Please design a small wear cover for the back of a glove's ring-finger stall, right behind its mouth, where the cloth scuffs.

Take the finger's mouth as datum, with distances measured back toward the wrist. A folded hem covers the first 3 mm. The stall is 1 mm stretch fabric. Its back falls about 2.5 mm over 7 mm to each side of the crown. Gussets 4 mm wide run along both sides of the finger, with their centre lines about 14 mm from the crown, and they must stay free to stretch. A 1 mm leather knuckle panel is sewn to the stall's back too, and its front edge lies about 12 to 14 mm behind the mouth. A vibration motor 10 mm across hangs inside, centred about 10 mm behind the mouth, so the cover must not stiffen the whole stall. It sees rubbing only, and 20 a year are needed.

For scuffing alone, 1 mm leather is enough. So short a piece of finger curves almost entirely one way, so the cap can lie in a single curve. It is cut flat by laser and bent to the stall, with no forming tool.

It starts at the hem and runs back only about 6 to 7 mm. That covers the edge that rubs and leaves a strip of plain stretch fabric, 3 to 4 mm wide, between the cap and the knuckle panel, so the two leathers don't make one stiff piece.

Across the finger it stops 3.5 mm short of each gap. The gussets and the cloth beside them can then still give when the finger swells or bends. The cap is topstitched to the stall.

The part in CadQuery (millimetres):

```python
"""Ring cap, drawn in its place on the glove.

The origin is the glove's, above the back of the hand: the fingers point to -y, the thumb lies at +x, and z points away from the back.
The finger's mouth, from which the brief measures, is at y = -92 on PATTERN, a plane through that origin that slopes 15 degrees with the fingers.
"""

import math
import cadquery as cq

HAND = [
    (-108, -58, 69, 6, (-47, -41, -68), (-14, -26, -51), (16, -25, -50), (53, -27, -50)),
    (-90, -56, 62, 6, (-45, -33, -60), (-16, -19, -46), (13, -18, -44), (47, -20, -45)),
    (-74, -54, 57, 6, (-43, -26, -53), (-18, -13, -42), (11, -11, -40), (42, -14, -41)),
    (-58, -52, 51, 5, (-42, -20, -47), (-20, -8, -38), (9, -6, -36), (36, -9, -37)),
    (-42, -50, 47, 2, (-38, -15, -41), (-19, -5, -33), (6, -3, -32), (31, -5, -34)),
    (-22, -49, 44, 0, (-35, -6, -39), (-19, -4, -36), (3, -4, -36), (26, -4, -38)),
    (0, -50, 45, 0, (-35, -6, -41), (-19, -4, -43), (1, -4, -46), (24, -4, -53)),
    (22, -47, 41, 0, (-32, -7, -43), (-19, -4, -45), (0, -4, -48), (20, -4, -52)),
    (42, -42, 29, 0, (-26, -5, -41), (-15, -1, -45), (-4, 0, -46), (12, -3, -43)),
    (54, -42, 24, 0, (-28, -2, -38), (-17, 2, -42), (-7, 3, -43), (8, 0, -40)),
    (70, -46, 20, 0, (-32, 1, -35), (-21, 5, -39), (-11, 6, -40), (4, 3, -37)),
    (86, -50, 16, 0, (-36, 4, -32), (-25, 8, -36), (-15, 9, -37), (0, 6, -34)),
]
FULLNESS = 2.4  # of the hand's edges; 2 is an ellipse
CLOTH = 1  # back, palm and thumb stall
LEATHER = 1
HEM_WIDTH = 3
DROOP = 15
PATTERN = cq.Plane(
    origin=(0, 0, 0),
    xDir=(1, 0, 0),
    normal=(0, -math.sin(math.radians(DROOP)), math.cos(math.radians(DROOP))),
)
FAR = 100  # past the glove
CROTCHES = [((-30.5, -56), 0), ((-5, -64), 6)]  # place and heading of the gaps beside the ring finger's stall
GAP = 4
MATT = 3.5  # the leather stops so far short of each gap
MOUTH = (-16, -92)
CORNER = 5  # of the leather panels
RING_CAP = [(-31, -82), (-17, -83), (-8, -83), (-7, -100), (-31, -100)]
RING_BOW = ((-16.5, -86), 0, 7)


def through(xs, ys, x):
    """The value at x of a curve through the points that never overshoots them, and runs on straight at its ends."""
    rates = [(b - a) / (q - p) for p, q, a, b in zip(xs, xs[1:], ys, ys[1:])]
    slopes = [rates[0], *(2 * p * q / (p + q) if p * q > 0 else 0 for p, q in zip(rates, rates[1:])), rates[-1]]
    if not xs[0] < x < xs[-1]:
        end = 0 if x <= xs[0] else -1
        return ys[end] + slopes[end] * (x - xs[end])
    k = max(i for i, p in enumerate(xs) if p <= x)
    step = xs[k + 1] - xs[k]
    t = (x - xs[k]) / step
    return (1 + 2 * t) * (1 - t) ** 2 * ys[k] + t * (1 - t) ** 2 * step * slopes[k] + t * t * (3 - 2 * t) * ys[k + 1] + t * t * (t - 1) * step * slopes[k + 1]


def hand_row(y):
    columns = zip(*[(*row[1:4], *row[4], *row[5], *row[6], *row[7]) for row in HAND])
    left, right, groove, *digits = (through([row[0] for row in HAND], column, y) for column in columns)
    return left, right, groove, digits[0::3], digits[1::3], digits[2::3]


def skin(x, y):
    """The point of the hand's back at x, y."""
    left, right, groove, xs, backs, palms = hand_row(y)
    back, palm = through(xs, backs, x), through(xs, palms, x)
    out = min(max((xs[0] - x) / (xs[0] - left), (x - xs[-1]) / (right - xs[-1]), 0), 1)
    dip = sum(math.sin(math.pi * (x - a) / (b - a)) ** 2 for a, b in zip(xs, xs[1:]) if a < x < b)
    half = (back - palm) / 2 * (1 - out**FULLNESS) ** (1 / FULLNESS) - groove * dip * (0.4 + 0.6 * dip)
    return cq.Vector(x, y, (back + palm) / 2 + half)


def outward(x, y):
    return (skin(x + 0.5, y) - skin(x - 0.5, y)).cross(skin(x, y + 0.5) - skin(x, y - 0.5)).normalized()


def over(x, y, height):
    return skin(x, y) + outward(x, y) * height


def under_pattern(at, height):
    """The point, so high over the skin, that a point of the pattern falls on."""
    place = cq.Vector(at.x, at.y, 0)
    for _ in range(12):
        place = place + (at - PATTERN.toLocalCoords(over(place.x, place.y, height))) * 0.8
    return over(place.x, place.y, height)


def ahead(heading):
    return cq.Vector(math.sin(math.radians(heading)), -math.cos(math.radians(heading)), 0)


def bow(at, heading, reach):
    """The cylinder that fits the glove's back round a point of the pattern: its frame, with z along the axis and x toward that point, and its radius."""
    at = cq.Vector(*at, 0)
    left, top, right = (under_pattern(at + ahead(heading + 90) * (k * reach), CLOTH) for k in (-1, 0, 1))
    axis = (under_pattern(at + ahead(heading) * HEM_WIDTH, CLOTH) - under_pattern(at - ahead(heading) * HEM_WIDTH, CLOTH)).normalized()
    arc = cq.Edge.makeThreePointArc(*(point - axis * (point - top).dot(axis) for point in (left, top, right)))
    center = arc.arcCenter()
    return cq.Plane(origin=center, xDir=top - center, normal=axis), arc.radius()


def rounded(workplane, points):
    """A closed outline through the corners, each rounded as far as its sides allow."""
    points = [cq.Vector(*p, 0) for p in points]
    start = (points[-1] + points[0]) * 0.5
    outline = workplane.moveTo(start.x, start.y)
    for a, b, c in zip([points[-1], *points], points, [*points[1:], points[0]]):
        leg = min(CORNER * math.tan((b - a).getAngle(c - b) / 2), 0.45 * (b - a).Length, 0.45 * (c - b).Length)
        p = b - (b - a).normalized() * leg
        q = b + (c - b).normalized() * leg
        outline = outline.lineTo(p.x, p.y).tangentArcPoint((q.x, q.y), relative=False)
    return outline.close()


def ring_cap_pattern():
    """The leather panel, as a column through the glove: it stops at the gussets and the hem."""
    base = cq.Workplane(PATTERN).workplane(offset=-FAR)
    panel = rounded(base, RING_CAP).extrude(2 * FAR)
    width = GAP + 2 * MATT
    for at, heading in CROTCHES:
        middle = cq.Vector(*at, 0) + ahead(heading) * (FAR / 2)
        panel = panel.cut(
            base.center(middle.x, middle.y).slot2D(FAR + width, width, 90 + heading).extrude(2 * FAR)
        )
    hem = base.center(MOUTH[0], MOUTH[1] + HEM_WIDTH - FAR / 2).rect(FAR, FAR).extrude(2 * FAR)
    return panel.cut(hem)


frame, radius = bow(*RING_BOW)
x, y = radius * math.cos(math.radians(80)), radius * math.sin(math.radians(80))
back = (
    cq.Workplane(frame)
    .workplane(offset=-FAR / 2)
    .moveTo(x, -y)
    .threePointArc((radius, 0), (x, y))
    .close()
    .extrude(FAR)
    .faces("%CYLINDER")
    .val()
)

# Where the pattern falls on the bow
lying = back.intersect(ring_cap_pattern().val()).Faces()[0]
thickness = math.copysign(LEATHER, lying.normalAt().dot(frame.xDir))

result = cq.Workplane(obj=lying.thicken(thickness))
```
